A solenoid has to push down the brake plate of a robot joint, and the lever between them is yours. Datum: the brake's seat, z along the motor axis.

- Pivot: a Ø2.3 pin along y at x −49, z 8, in two ears with outer faces 16 apart.
- Solenoid: a ball-ended, adjustable screw presses from above at x −36, with up to 9.5 N and 1 mm of stroke.
- Brake plate: press it at x 0, y ±28.5. Its top is at z 6.5 when down, and rises 3.
- Keep clear of a turning Ø45 encoder ring above z 13, its read head on the +x side, and a plate at z 19.
- A ratchet with three teeth, 7 wide and reaching radius 26, at 60°, 180° and 300°, goes in from above after the lever. It then turns between z 10 and 11.2.

Quantity: 3,000 a year.

Pressing on both sides of the axis while passing round the encoder ring calls for a horseshoe. I cut it from 1.2 mm DC01, bend it and zinc-plate it.

The pivot lies 13 mm from the screw and 49 mm from the pressing points, a ratio of 3.8. One millimetre at the solenoid therefore becomes 3.8 mm at the plate, enough for its 3 mm. The 9.5 N turn into 2.5 N there, which bends the 14 mm wide tail at the screw with 2.5 × 36 = 90 Nmm, or 27 MPa.

The flat part lies at z 12.6, over the ratchet, with an opening of radius 23.7 round the encoder ring. It is open toward +x, where the read head sits and two of the teeth go in. A notch at 180° lets the third tooth through.

Four tabs are bent down: two with Ø2.4 holes for the pin, outside the ears, and two with round ends, which roll on the plate as the lever tilts.

CAD program (FreeCAD, mm):

```python
"""Large brake lever."""

import math
import FreeCAD as App
import Part
from FreeCAD import Vector

clutch_r = 20
pivot_x = -49
teeth = (60, 180, 300)  # the ratchet's angles
ring_r = 22.5
lever_sheet = 1.2
slider_z = 2.5
slider = 4
slider_top = slider_z + slider
tooth_width = 7
pivot_z = 8
pivot_hole = 2.4
eye_r = 3
ear_y, lever_play, lever_z = 8, 0.2, 12.6  # the outer faces of the ring plate's ears; the lever's underside
arm_y = ear_y + lever_play + lever_sheet / 2
tooth_r, nose_y = clutch_r + 6, clutch_r + 8.5


def cos(degrees):
    return math.cos(math.radians(degrees))


def bent_tab(x, y, flat_z, tip_z, thickness, hole=None):
    """A round-ended tab with its middle at y, bent up or down from a sheet's near face at flat_z, on a radius of one thickness."""
    side, way = math.copysign(1, y), math.copysign(1, tip_z - flat_z)
    root = flat_z + way * thickness

    def bend_point(radius, angle):
        return Vector(x - eye_r,
                      y - side * 1.5 * thickness + side * radius * cos(angle),
                      root - way * radius * cos(90 - angle))

    inner, outer = thickness, 2 * thickness
    bend = Part.Face(Part.Wire([
        Part.Arc(bend_point(outer, 90), bend_point(outer, 45), bend_point(outer, 0)).toShape(),
        Part.LineSegment(bend_point(outer, 0), bend_point(inner, 0)).toShape(),
        Part.Arc(bend_point(inner, 0), bend_point(inner, 45), bend_point(inner, 90)).toShape(),
        Part.LineSegment(bend_point(inner, 90), bend_point(outer, 90)).toShape(),
    ])).extrude(Vector(2 * eye_r, 0, 0))

    near = y - thickness / 2
    a = Vector(x - eye_r, near, root)
    b = Vector(x + eye_r, near, root)
    c = Vector(x + eye_r, near, tip_z)
    d = Vector(x - eye_r, near, tip_z)
    tab = Part.Face(Part.Wire([
        Part.LineSegment(a, b).toShape(),
        Part.LineSegment(b, c).toShape(),
        Part.Arc(c, Vector(x, near, tip_z + way * eye_r), d).toShape(),
        Part.LineSegment(d, a).toShape(),
    ])).extrude(Vector(0, thickness, 0))
    if hole:
        tab = tab.cut(Part.makeCylinder(hole / 2, thickness + 2, Vector(x, near - 1, tip_z), Vector(0, 1, 0)))
    return tab.fuse(bend)


def lever_outline():
    """The flat horseshoe round the encoder ring, with the tail on which the plunger presses, and notches that let the ratchet's teeth in."""
    flat = nose_y - 1.5 * lever_sheet
    outline = Part.makeCylinder(flat + 4.5, lever_sheet, Vector(0, 0, lever_z))
    outline = outline.common(Part.makeBox(3 * flat, 2 * flat, lever_sheet, Vector(eye_r - 3 * flat, -flat, lever_z)))
    tail_width = 2 * arm_y - 3 * lever_sheet
    outline = outline.fuse(Part.makeBox(-pivot_x, tail_width, lever_sheet, Vector(pivot_x - eye_r, -tail_width / 2, lever_z)))
    outline = outline.cut(Part.makeCylinder(ring_r + 1.2, lever_sheet + 2, Vector(0, 0, lever_z - 1)))
    notch_width = tooth_width + 1.2
    notch = Part.makeBox(tooth_r + 0.6, notch_width, lever_sheet + 2, Vector(0, -notch_width / 2, lever_z - 1))
    for angle in teeth:
        if cos(angle) < 0:
            for side in (1, -1):
                outline = outline.cut(notch.rotated(Vector(0, 0, 0), Vector(0, 0, 1), side * angle))
    return outline


def lever_tabs():
    """Ears and noses: x, y, and the height of the round end's centre."""
    return (pivot_x, arm_y, pivot_z), (0, nose_y, slider_top + eye_r)


tabs = []
for (x, y, z), hole in zip(lever_tabs(), (pivot_hole, None)):
    for side in (1, -1):
        tabs.append(bent_tab(x, side * y, lever_z, z, lever_sheet, hole))

result = lever_outline().multiFuse(tabs).removeSplitter()
Part.show(result)
```
